The hand holds this outer body when plugging in a server's power connector or pulling it out. x runs back from the connector's face, in mm; sections are width x height.

- Covers a hard housing, 28 x 20, from x = 20.5, with a 29.4 x 21.4 flange at x = 30.5 to 32.5. Each broad side has a window, 1.2 long and 4.2 wide, at x = 25.8 to 27, in which a barb of the housing's inner cover snaps. The cover closes it from within, and the grip fills it.
- Then a firm core: 26.4 x 15.6 to x = 34.5, 16 x 12 at 42 to 46, 19 x 14.5 at 50, 11.5 x 11 at 56. It has four round pockets, 3.6 across, at x = 35.5.
- Then an 8 mm cable, to be protected from sharp bends.
- On one narrow side a hard boss, 9.4 wide, comes out to 16.3 from the centre, x = 20.5 to 32.5. A release button slides over it and back to x = 33.3, 16.6 out; leave it free.
- Room: 38 x 31, ending before x = 85.
- Pulled by hand with up to 50 N. 100,000 a year.

A soft, non-slip body that also has to shield the cable points to TPE, moulded over the finished parts on a vertical press. The material flows in front of the flange and into the four pockets, so it is keyed and needn't rely on adhesion.

The collar is 32.5 x 23.5 mm, which leaves at least 1 mm over the flange. It stops level with the boss, so the button slides clear above it.

Behind the collar the body narrows to a waist of 24.5 x 18 mm at x = 42, then swells to 28 x 22 mm at x = 50.5. Fingers in the waist pull against that swelling.

From x = 58 a cone tapers from 16 to 11 mm and ends at x = 76. Three pairs of slots, 1.8 mm wide, cut it down to the jacket on both sides of a 3.5 mm spine. It therefore gets softer toward the cable and spreads the bend. The slots open along the mould's pull, so they need no slides.

CAD program (CadQuery, mm):

```python
"""C19 grip."""

from math import radians, tan
import cadquery as cq

DRAFT = 0.6
WALL = 1.5
PLAY = 0.2
EDGE_R = 0.8
SLOPE = tan(radians(DRAFT))
NOSE_W, NOSE_H, NOSE_R, NOSE_L = 28, 20, 3.5, 20.5
HOUSING_L, FLANGE_L, FLANGE_H = 32.5, 2, 0.7  # the flange keys the housing into the grip
ROOM_W, ROOM_H = 24.6, 16.6
COVER_X, COVER_BACK, SEAT_W, SEAT_H, SEAT_R = 25, 27.5, 25.9, 17.9, 2.7  # the room widens to a seat for the cover
BARB_X, BARB_L, BARB_W, BARB_H = 27, 1.2, 4, 0.4
BOSS_Y, BOSS_W, BOSS_FOOT = -16.3, 9.4, 7.2  # a dovetail let into the collar, on which the grip's mould shuts
SHROUD_H = 25
CABLE_D = 8
JACKET_X = 46
CONE_X, CONE_D, GRIP_L, CONE_END_D = 58, 16, 76, 11
FUNNEL = (CONE_X, 16.6, 16.4, 7.8)
C19_COLLAR = [(NOSE_L, 32.5, 23.5, 5), (HOUSING_L, 32.5, 23.5, 5), (34, 31, 22, 5)]
C19_WAIST = [C19_COLLAR[-1], (38, 26, 19, 5), (42, 24.5, 18, 5), (46, 26, 20, 5), (48.5, 27.5, 21.5, 5), (50.5, 28, 22, 5)]
C19_FLARE = [C19_WAIST[-1], (52.5, 27, 21.5, 5.5), (55, 23, 19.5, 6.5), FUNNEL]
RELIEF_X, RELIEF_PITCH, RELIEF_W, SPINE_W = 63, 4.6, 1.8, 3.5
INNER_NECK = [(42, 16, 12, 5), (46, 16, 12, 5)]
INNER_END = (56, 11.5, 11, 5)
C19_INNER = [(HOUSING_L, 26.4, 15.6, 3), (34.5, 26.4, 15.6, 3), *INNER_NECK, (50, 19, 14.5, 4.5), INNER_END]
KEY_D = 3.6
KEY_X = 35.5
C19_KEYS = [(KEY_X, -5.5, 1, 1), (KEY_X, 7, 1, 1), (KEY_X, -8, -1, -1), (KEY_X, 8, -1, -1)]


def drafted(xs, width, height, radius, grow=0):
    """A rounded rectangle drawn along x; it grows (1) or shrinks (-1) by the draft on its way."""
    section = cq.Sketch().rect(width, height).vertices().fillet(radius)
    return cq.Workplane("YZ", origin=(xs[0], 0, 0)).placeSketch(section).extrude(xs[1] - xs[0], taper=-grow * DRAFT)


def flared(plane, at, width, zs, length, slope):
    """A prism across the plane, whose sides spread from the first z to the second."""
    near = width / 2
    far = near + abs(zs[1] - zs[0]) * slope
    return (
        cq.Workplane(plane)
        .polyline([(at - near, zs[0]), (at + near, zs[0]), (at + far, zs[1]), (at - far, zs[1])])
        .close()
        .extrude(length / 2, both=True)
    )


def window(xs, y, width, side):
    """A tapered core along z, out through the upper (1) or lower (-1) wall of the housing."""
    start = ROOM_H / 2 - PLAY
    zs = (side * start, side * (start + 2 * WALL))
    core = flared("XZ", sum(xs) / 2, xs[1] - xs[0], zs, NOSE_W, SLOPE)
    return core.intersect(flared("YZ", y, width, zs, 2 * HOUSING_L, SLOPE))


def lofted(rows, ruled=False):
    """A body through rows; its narrow sides lean in from the parting at z = 0."""
    sections = []
    for x, width, height, radius in rows:
        top = width / 2 - height / 2 * tan(radians(1))
        points = [(width / 2, 0), (top, height / 2), (-top, height / 2), (-width / 2, 0), (-top, -height / 2), (top, -height / 2)]
        face = cq.Face.makeFromWires(cq.Wire.makePolygon([cq.Vector(*p) for p in points], close=True))
        face = face.fillet2D(radius, [v for v in face.Vertices() if abs(v.Y) > 1])
        sections.append(face.outerWire().moved(cq.Plane.named("YZ", (x, 0, 0)).location))
    return cq.Workplane(obj=cq.Solid.makeLoft(sections, ruled))


def housing_outside():
    taper = 2 * NOSE_L * SLOPE
    boss = (
        cq.Workplane("YZ", origin=(NOSE_L, 0, 0))
        .polyline([(BOSS_Y, -BOSS_W / 2), (-ROOM_W / 2, -BOSS_FOOT / 2), (-ROOM_W / 2, BOSS_FOOT / 2), (BOSS_Y, BOSS_W / 2)])
        .close()
        .extrude(HOUSING_L - NOSE_L, taper=-DRAFT)
    )
    return (
        drafted((0, HOUSING_L), NOSE_W - taper, NOSE_H - taper, NOSE_R, 1)
        .union(drafted((HOUSING_L - FLANGE_L, HOUSING_L), NOSE_W + 2 * FLANGE_H, NOSE_H + 2 * FLANGE_H, NOSE_R + FLANGE_H))
        .union(boss)
    )


def make_cover():
    """The cover's plate with its two barbs."""
    cover = drafted((COVER_X, COVER_BACK), SEAT_W, SEAT_H, SEAT_R, 1)
    for side in (1, -1):
        barb = (
            cq.Workplane("XZ")
            .polyline([(BARB_X - BARB_L, side * SEAT_H / 2), (BARB_X, side * SEAT_H / 2), (BARB_X, side * (SEAT_H / 2 + BARB_H))])
            .close()
            .extrude(BARB_W / 2, both=True)
        )
        cover = cover.union(barb)
    return cover


def c19_grip_outside():
    """Collar, finger waist, flare and a strain relief that is slotted down to the jacket on both sides of its spine."""
    cone = (
        cq.Workplane("XY")
        .polyline([(CONE_X, 0), (CONE_X, CONE_D / 2), (GRIP_L, CONE_END_D / 2), (GRIP_L, 0)])
        .close()
        .revolve(360, (0, 0, 0), (1, 0, 0))
        .edges(">X")
        .fillet(EDGE_R)
    )
    grip = lofted(C19_COLLAR, ruled=True).union(lofted(C19_WAIST)).union(lofted(C19_FLARE)).union(cone)
    spread = tan(radians(1))
    for k in range(3):
        for side in (1, -1):
            zs = (side * SPINE_W / 2, side * CONE_D)
            grip = grip.cut(flared("XZ", RELIEF_X + k * RELIEF_PITCH, RELIEF_W + SPINE_W * spread, zs, CONE_D + 2, spread))
    return grip


housing = housing_outside()
for side in (1, -1):
    housing = housing.cut(window((BARB_X - BARB_L, BARB_X), 0, BARB_W + PLAY, side))

# tapered pins along z, from the floors of the pockets outward
inner = lofted(C19_INNER, ruled=True)
for x, y, z, side in C19_KEYS:
    pin = cq.Solid.makeCone(KEY_D / 2, KEY_D / 2 + 0.25, SHROUD_H / 2 - side * z, cq.Vector(x, y, z), cq.Vector(0, 0, side))
    inner = inner.cut(cq.Workplane(obj=pin))

jacket = cq.Workplane("YZ", origin=(JACKET_X, 0, 0)).circle(CABLE_D / 2).extrude(GRIP_L + 8 - JACKET_X)

result = c19_grip_outside().cut(housing).cut(make_cover()).cut(inner).cut(jacket)
```
